A spur wheel is needed for the roll drive of a robot's wrist, 300 a year.

- It meshes with a hardened pinion of 31 teeth, module 1, 20 degrees, 8 mm wide, at 41 mm centre distance.
- It sits on a hollow shaft of 25 mm, against a 28 mm shoulder, which is the datum. The seat is 17 mm long. A key, 3 × 3 × 12, lies centred 7 mm from the shoulder in a seat 1.8 mm deep.
- The next gear's face turns 20 mm from the shoulder.
- The pinion's teeth start level with the shoulder.
- Pinion torque: 0.32 N·m, 0.95 at peak, in both directions. Pinion speed up to 5,030 rpm.
- The wheel must not wander along the shaft, and it has to come off again for service.
- It runs in grease.

The centre distance fixes the teeth: 2 × 41 - 31 = 51 at module 1. They are 8 mm wide like the pinion's and start at the shoulder. Each tooth is 0.05 mm thinner than nominal, for running play.

Peak torque on the wheel is 0.95 × 51 / 31 = 1.6 N·m, so the teeth carry only 61 N. Wear matters more than strength, with a hardened pinion at 5,030 rpm. The wheel is therefore hobbed from 16MnCr5 and case-hardened, and its bore is ground afterwards.

A hub of 36 mm diameter extends the wheel by 9 mm, to the end of the 17 mm seat. It carries the rest of the key's length and leaves 3 mm to the next gear. The keyway is broached right through.

An M4 set screw in the hub, a quarter turn from the key, presses on the shaft and keeps the wheel against the shoulder. Loosened, it lets the wheel slide off.

The model, in FreeCAD:

```python
"""Gear R."""

import FreeCAD as App
import Part
from FreeCAD import Vector
from math import acos, cos, degrees, pi, radians, sin, tan

LEAD_IN = 0.5
GEARS = {"R": (1, 31, 51, 8)}
BACKLASH, GEAR_HUB, HUB_FILLET = 0.05, 9, 0.8
WAVE_SHAFT_D = 25


def polar(r, angle):
    return Vector(r * cos(radians(angle)), r * sin(radians(angle)), 0)


def bore(d, z0, z1):
    """A through bore along z, with a lead-in at both ends."""
    r = d / 2
    corners = [(0, z0 - 1), (r + LEAD_IN, z0 - 1), (r + LEAD_IN, z0), (r, z0 + LEAD_IN),
               (r, z1 - LEAD_IN), (r + LEAD_IN, z1), (r + LEAD_IN, z1 + 1), (0, z1 + 1)]
    points = [Vector(x, 0, z) for x, z in corners]
    profile = Part.Face(Part.makePolygon(points + points[:1]))
    return profile.revolve(Vector(0, 0, 0), Vector(0, 0, 1), 360)


def key_way(width, depth, shaft, z0, z1):
    """A keyway in a hub, on the +x side of its shaft; depth is that of the key's seat."""
    reach = shaft / 2 - depth + width + 0.3  # how far it reaches from the axis
    return Part.makeBox(reach, width, z1 - z0, Vector(0, -width / 2, z0))


def set_screw(size, shaft, hub, z):
    """A set screw that runs in along y through a keyed hub, and keeps it in its place."""
    wall = (hub - shaft) / 2
    return Part.makeCylinder(size / 2, wall + 2, Vector(0, hub / 2 - wall - 1, z), Vector(0, 1, 0))


def tooth_outline(module, teeth):
    """Involute teeth of 20 degrees, the first on +x."""
    pressure = radians(20)
    pitch_r = module * teeth / 2
    base_r = pitch_r * cos(pressure)
    involute = lambda a: tan(a) - a

    def flank(tooth, hand, height):
        r = pitch_r + height
        half = (pi * module / 2 - BACKLASH) / (2 * pitch_r) + involute(pressure) - involute(acos(min(1, base_r / r)))
        return polar(r, 360 * tooth / teeth + hand * degrees(half))

    heights = (-1.25 * module, 0, module)
    edges = []
    for tooth in range(teeth):
        up, down = [flank(tooth, -1, h) for h in heights], [flank(tooth, 1, h) for h in heights[::-1]]
        following = flank((tooth + 1) % teeth, -1, heights[0])
        edges += [Part.Arc(*up).toShape(),
                  Part.LineSegment(up[-1], down[0]).toShape(),
                  Part.Arc(*down).toShape(),
                  Part.LineSegment(down[-1], following).toShape()]
    return Part.Face(Part.Wire(edges))


module, _, teeth, width = GEARS["R"]
hub_d = 36
high = width + GEAR_HUB

# Teeth from z = 0 up, and the hub
gear = tooth_outline(module, teeth).extrude(Vector(0, 0, width))
hub = Part.makeCylinder(hub_d / 2, GEAR_HUB, Vector(0, 0, width))
gear = gear.fuse(hub).removeSplitter()

circles = [e for e in gear.Edges
           if isinstance(e.Curve, Part.Circle)
           and abs(e.Curve.Radius - hub_d / 2) < 0.001
           and abs(e.CenterOfMass.z - width) < 0.1]
gear = gear.makeFillet(HUB_FILLET, circles)

gear = gear.cut(bore(WAVE_SHAFT_D, 0, high))
gear = gear.cut(key_way(3, 1.8, WAVE_SHAFT_D, -5, 20))
gear = gear.cut(set_screw(4, WAVE_SHAFT_D, hub_d, width + 3.5))

result = gear
Part.show(result)
```
